- Opens the valve of a stool's gas lift when the sitter lifts a grip under the seat.
- Datum: the pivot, a 4 mm pin between two ears 9 mm apart; y points outward.
- Valve button: at y = −38, top 6 mm below the pivot. It needs 150 N and 2.3 mm of travel. At rest the lever must clear it by 2 mm.
- Rest stop: at y = −38, 4 mm above the pivot.
- End of travel: the gas lift's top face, 10 mm below the pivot and 13 mm in radius round the button.
- Grip: a plastic part moulded on, middle of its blade at y = 112 and 71 mm below the pivot, sloping down at 35°. It must not turn.
- Hand force at the blade's middle, square to it: 50 N at most. Careless pull: 150 N at its tip, 162 mm out.
- 50,000 a year.

The stop and the button leave 8 mm of height for the lever at rest, which a plain 8 mm rod fills exactly. One bend of 35° takes it down to the grip. The hand then needs 150 × 38/132 = 43 N.

The careless pull decides the steel. It brings 150 × 162 = 24.3 Nm to the pivot, where the 4.2 mm cross hole leaves a modulus of about 38 mm³. That is 640 MPa, so I use C45, quenched and tempered to 35 HRC.

The hole lies on the rod's neutral axis and about 3 mm short of the bend, so it is drilled in straight metal. The inner end runs 8 mm past the button and lands on the gas lift's face, which stops the lever.

The last 30 mm are flattened to about 15.7 × 3.2 mm. This keys the moulded grip against turning and stiffens it. The rod is powder-coated.

The model, in CadQuery:

```python
"""Lever. The flattened end keys and stiffens the moulded grip (the paddle).

The origin is not the pivot: here the pivot lies at y = 38, z = -11.5, and the valve button at y = 0.
"""

from math import cos, radians, sin, tan
import cadquery as cq

PLATE_T = 2.5
LEVER_D, LEVER_DROOP, LEVER_ARM = 8, 35, 78
LEVER_TAIL, LEVER_KNEE, LEVER_BEND_R, LEVER_FLAT = 8, 48, 16, 30
LEVER_GAP = 5
PIVOT_Y = 38
PIVOT_HOLE = 4.2
LEVER_Z = -PLATE_T - LEVER_GAP - LEVER_D / 2
PADDLE_GRIP = 58

LEVER_WAY = cq.Vector(0, cos(radians(LEVER_DROOP)), -sin(radians(LEVER_DROOP)))
knee = cq.Vector(0, LEVER_KNEE, LEVER_Z)

flat = cq.Plane(
    origin=knee + LEVER_WAY * (LEVER_ARM + PADDLE_GRIP - LEVER_FLAT),
    xDir=(1, 0, 0),
    normal=LEVER_WAY,
)
neck = cq.Plane(
    origin=flat.origin - LEVER_WAY * (1.2 * LEVER_D),
    xDir=(1, 0, 0),
    normal=LEVER_WAY,
)

# bent rod, from the tail round the knee to the neck
setback = LEVER_BEND_R * tan(radians(LEVER_DROOP / 2))
bend_end = knee + LEVER_WAY * setback
path = (
    cq.Workplane("YZ")
    .moveTo(-LEVER_TAIL, LEVER_Z)
    .lineTo(LEVER_KNEE - setback, LEVER_Z)
    .tangentArcPoint((bend_end.y, bend_end.z), relative=False)
    .lineTo(neck.origin.y, neck.origin.z)
)
rod = (
    cq.Workplane("XZ", origin=(0, -LEVER_TAIL, LEVER_Z))
    .circle(LEVER_D / 2)
    .sweep(path)
)

# flattened end
socket = cq.Sketch().rect(LEVER_D + 0.2, LEVER_D + 0.2).vertices().fillet(LEVER_D / 2).reset()
blade = cq.Sketch().rect(1.96 * LEVER_D, 0.4 * LEVER_D).vertices().fillet(0.1).reset()
transition = (
    cq.Workplane(neck)
    .placeSketch(socket, blade.moved(cq.Location(cq.Vector(0, 0, 1.2 * LEVER_D))))
    .loft()
)
paddle_key = cq.Workplane(flat).placeSketch(blade).extrude(LEVER_FLAT)

pivot = (
    cq.Workplane("YZ", origin=(0, PIVOT_Y, LEVER_Z))
    .circle(PIVOT_HOLE / 2)
    .extrude(LEVER_D, both=True)
)

result = rod.union(transition).union(paddle_key).cut(pivot)
```
